- Core of a double-ended thread gauge: it carries a hardened plug at each end and passes 0.16 N m to either.
- Datum: front end, x = 0. The rear plug's seat opens at x = 136.
- Plug shanks: taper 1:50, 5.512 mm at the mouth; 15 mm enter at the front, 11 mm at the rear. They are tapped home, and replaced when worn.
- Rear support: a guide of 7.99 mm from x = 104.2 to 128.2, then an M8 × 0.75 nut thread to x = 133.7. The spindle is screwed 1.5 mm each way to set zero.
- Two M4 set screws then bear on it at x = 120.2, with 375 N each.
- A sleeve with an 8.4 mm bore and a spring of 9.0 mm inside diameter slide over the part ahead of the guide.
- Side knocks on the front plug; oil and chips. 1,500 a year.

With 104 mm standing free of its guide, the spindle needs stiffness and tough socket walls, so I choose toughened 42CrMo4 bright bar. It is turned, ground from end to end at 7.95 mm and blackened. That leaves 0.04 mm of play in the guide. The thread crests are ground to the same size, because they enter the guide when zero is set.

The set screws bear on a 7 mm land, 7 mm long: 4 mm for the screw and 1.5 mm of setting each way. It lies below the thread's root, so screw marks can't bind in the guide. A 2.5 mm journal behind it and the long one ahead keep the spindle from being cocked.

Each socket tapers 1:50 from 5.5 mm. The shanks are 0.012 mm larger, so they wedge over the last 0.6 mm. The bored taper runs 1.5 mm deeper than the shank, so it can't bottom first. The wall is 1.2 mm at the front mouth and about 0.8 mm at the rear, under the thread.

The part in OpenSCAD (millimetres):

```openscad
// Spindle.

$fn = 96;

pitch = 1.25;
go_l = 70;
go_in = 15;
nogo_in = 11;
lead_l = pitch / 2;
taper = 1 / 50;
socket_d = 5.5;
housing_l = 111;
edge = 0.3;
fine_relief_l = 1.3;
rest_reading = 2;
sleeve_out = 53;
flange_l = 1.6;
set_x = 7;
set_d = 4;
spindle_d = 7.95;
spindle_l = 136;
spindle_thread_d = 8;
land_d = 7;
zero_range = 1.5;
journal_l = 2.5;  // with a journal on each side of them, the set screws press the spindle parallel into the guide
// room for the shanks to wedge home
socket_spare = 1.5;
socket_drill_d = 5;
drill_spare = 2;
go_x = -sleeve_out - flange_l - rest_reading - lead_l;  // the reading counts from the first full crest
spindle_x = go_x + go_l - go_in;
land_l = set_d + 2 * zero_range;
land_x = housing_l + set_x - land_l / 2 - spindle_x;
journal_x = land_x + land_l;
spindle_thread_x = journal_x + journal_l + fine_relief_l;

// A piece turned about the x axis, from pairs of place on the axis and diameter.
module turned(points) {
    rotate([0, 90, 0])
        rotate_extrude()
            polygon([for (p = points) [p[1] / 2, p[0]]]);
}

function point_l(d, angle = 118) = d / 2 / tan(angle / 2);

function socket(shank_in) =
    let (bored = shank_in + socket_spare, drilled = shank_in + drill_spare)
    [
        [0, socket_d],
        [bored, socket_d - bored * taper],
        [bored, socket_drill_d],
        [drilled, socket_drill_d],
        [drilled + point_l(socket_drill_d), 0]
    ];

function reversed(list) = [for (i = [len(list) - 1 : -1 : 0]) list[i]];

module spindle() {
    turned([
        each reversed(socket(go_in)),
        [0, spindle_d - 2 * edge],
        [edge, spindle_d],
        [land_x, spindle_d],
        [land_x, land_d],
        [journal_x, land_d],
        [journal_x, spindle_d],
        [journal_x + journal_l, spindle_d],
        [journal_x + journal_l, land_d],
        [spindle_thread_x, land_d],
        [spindle_thread_x, spindle_d],
        [spindle_l - 0.5, spindle_d],
        [spindle_l, spindle_thread_d - 1],
        each [for (p = socket(nogo_in)) [spindle_l - p[0], p[1]]]
    ]);
}

spindle();
```
